This catch locks the turning wrist of a prosthetic hand; the wearer presses it with the other hand to free the turn. Datum: centre of the forearm's end face, y toward the hand, r outward.

- Forearm body: 58 mm across. It has a radial slot 4.8 mm wide with its floor at y −6.7. Inside r 20.3 the slot widens to 7.8 mm, with ledges at y −4.9. This wide part ends at r 13.4, where it can stop the push.
- Spring pocket: under the slot from r 9 to 25, 4.8 mm wide, with its floor at y −11.4. A 4 mm spring at y −9 pushes outward, its end at r 22 when locked. The pocket's wall at r 25 can stop the catch.
- Turning flange: r 20.3, underside at y −2.4. Its notches are 3.9 mm wide from r 16 outward, and a free groove runs from r 13 to 17. Both are open to y 0.3.
- A fixed ring closes the slot at y 0.

A 20 N sideways snag on a bent fingertip, 75 mm from the turning axis, puts 1.5 N·m on the lock. Expect sweat and dust. We need 20 a year.

The catch must engage a notch at rest and drop into the free groove when pressed. I put the tooth at r 17 to 20. A 3.6 mm push moves it to r 13.4 to 16.4, wholly inside the groove.

It is powder-printed PA12: the tooth, heel and button come out as one piece, without tooling. At r 18.5 the lock load is 1.5 / 0.0185 = 81 N. The tooth is 3.6 mm wide and 3 mm long radially, so 81 N at 1.5 mm from its root gives about 19 MPa in bending, well below nylon's 48 MPa.

The heel reaches down to the spring, and its outer face stops on the pocket's wall. The pocket leaves no floor under the inner end, so two wings, 7.2 mm across, ride on the ledges beside it.

The button stands 3.6 mm out of the forearm, equal to its travel, and its end is rounded by 1 mm for the finger. It begins at r 24.3, so that it stays clear of the flange when pressed.

CAD program (CadQuery, mm):

```python
"""Turn catch."""

import cadquery as cq

GAP = 0.3  # a side, between printed faces that move
FLANGE_D = 40.6
CATCH_W = 4.4
CATCH_END = 32.6
CATCH_TRAVEL = 3.6
CATCH_BAR, CATCH_TOOTH, CATCH_HEEL, TOOTH_W = (-6.5, -2.7), (17, 20), (22, 25), 3.6
CATCH_SPRING_Y = -9


def block(x, y, z):
    """A box between limits in y and z; x stands for that much to each side."""
    return cq.Workplane("XY", origin=(0, y[0], z[0])).box(
        2 * x, y[1] - y[0], z[1] - z[0], centered=(True, False, False)
    )


catch = (
    block(CATCH_W / 2, (CATCH_BAR[0], -GAP), (FLANGE_D / 2 + CATCH_TRAVEL + 0.4, CATCH_END))
    .faces(">Z")
    .edges()
    .fillet(1)
    .union(block(CATCH_W / 2, CATCH_BAR, (CATCH_TOOTH[0], CATCH_HEEL[1])))  # bar; then its tooth, heel and wings
    .union(block(TOOTH_W / 2, (CATCH_BAR[1], 0), CATCH_TOOTH))
    .union(block(CATCH_W / 2, (CATCH_SPRING_Y - 2.2, CATCH_BAR[0]), CATCH_HEEL))
    .union(block(CATCH_W / 2 + 1.4, (CATCH_BAR[0] + 1.9, CATCH_BAR[1]), CATCH_TOOTH))
)

result = catch
```
